- The bar by which one person pushes and steers a 170 kg welding cart.
- It spans two horizontal square tubes, 40 x 40 mm with a 2 mm wall, whose inner faces are 550 mm apart. Its axis lies at their mid-height.
- Gloved hands close round it, so 25 to 40 mm across.
- Worst load: 600 N upward at mid-span, when the rear wheels are lifted over a door sill.
- The frame is welded, then coated in an oven.
- 300 a year.

Round steel tube gives the grip and welds straight on to the square arms. I choose 32 x 2 mm in S235, sawn square to 550 mm; the arms' inner faces are flat, so the ends need no coping.

With 600 N in the middle and the ends taken as free to turn, the moment is 600 × 0.55 / 4 = 82.5 N m. The section modulus is 1,331 mm³, so the stress is about 62 MPa, roughly a quarter of yield.

Once both ends are welded the tube is a closed vessel. A 3 mm hole through one wall, 40 mm from the end, lets hot air out during the last weld and in the oven. It is turned downward, away from the hands. Powder coat goes on with the rest of the frame.

The part in FreeCAD (millimetres):

```python
"""Handle bar."""

import FreeCAD as App
import Part
from FreeCAD import Vector

CART_W = 630
POST = 40
BAR_D = 32

BAR_VENT = 40
BAR_WALL = 2


def round_tube(d, wall, length):
    outer = Part.makeCylinder(d / 2, length)
    inner = Part.makeCylinder(d / 2 - wall, length)
    return outer.cut(inner)


d = BAR_D
length = CART_W - 2 * POST

bar = round_tube(d, BAR_WALL, length)
vent = Part.makeCylinder(3 / 2, 5, Vector(0, d / 2 + 1, BAR_VENT), Vector(0, -1, 0))
bar = bar.cut(vent)

result = bar
Part.show(result)
```
